Two folding blades sit on top of each drone motor, and this piece lies between them and the motor. The motor's top is flat, 17.4 mm across and 2.2 mm thick, with two M2 threads 4.25 mm either side of the axis. A 1.5 mm shaft stands up through the centre.

Each blade has a round root of 5.6 mm diameter that must rest and swing on your piece. It turns on a steel screw whose 2.8 mm shoulder clamps your piece to the motor. The thread reaches 2.6 mm below the shoulder. It needs at least 1.6 mm of grip in the motor and must end at least 0.3 mm short of the inside face, where the winding is.

Each blade pulls outward with 40 N at 13,700 rpm. Stay within the motor's diameter. We need 400,000 a year, for outdoor use.

The screw settles the thickness. With 2.6 mm of thread, 1.6 mm of grip allows at most 1.0 mm, and staying 0.3 mm inside the 2.2 mm top asks for at least 0.7 mm. I take 0.8 mm, which gives 1.8 mm of grip.

The shoulders clamp this piece for life, and plastic would creep and let them loosen, so it is aluminium 5052-H32. A flat plate with three round holes is blanked and pierced in one stroke, then tumbled to take off the burr and anodised.

The plate is 14.9 x 6.4 mm with 3 mm corners, so each 5.6 mm blade root has 0.4 mm of support to spare at the sides and ends. The holes are 1.6 mm for the shaft and 2.1 mm for the screws. If the plate alone tied the two blades together, 40 N over (6.4 - 2.1) x 0.8 mm² would be 12 MPa.

The part in OpenSCAD (millimetres):

```openscad
// Propeller hub.

$fn = 96;

SHAFT_D = 1.5;
BLADE_PIVOT = 4.25;
HUB_T = 0.8;
HUB_W = 6.4;
HUB_R = 3;
BLADE_SCREW_D = 2;
HUB_HOLES = [
    [SHAFT_D + 0.1, [0, 0]],
    for (s = [1, -1]) [BLADE_SCREW_D + 0.1, [s * BLADE_PIVOT, 0]]
];  // diameter and place

module propeller_hub() {
    linear_extrude(HUB_T)
        difference() {
            offset(r = HUB_R)
                square([2 * BLADE_PIVOT + HUB_W - 2 * HUB_R, HUB_W - 2 * HUB_R], center = true);
            for (hole = HUB_HOLES)
                translate(hole[1])
                    circle(d = hole[0]);
        }
}

propeller_hub();
```
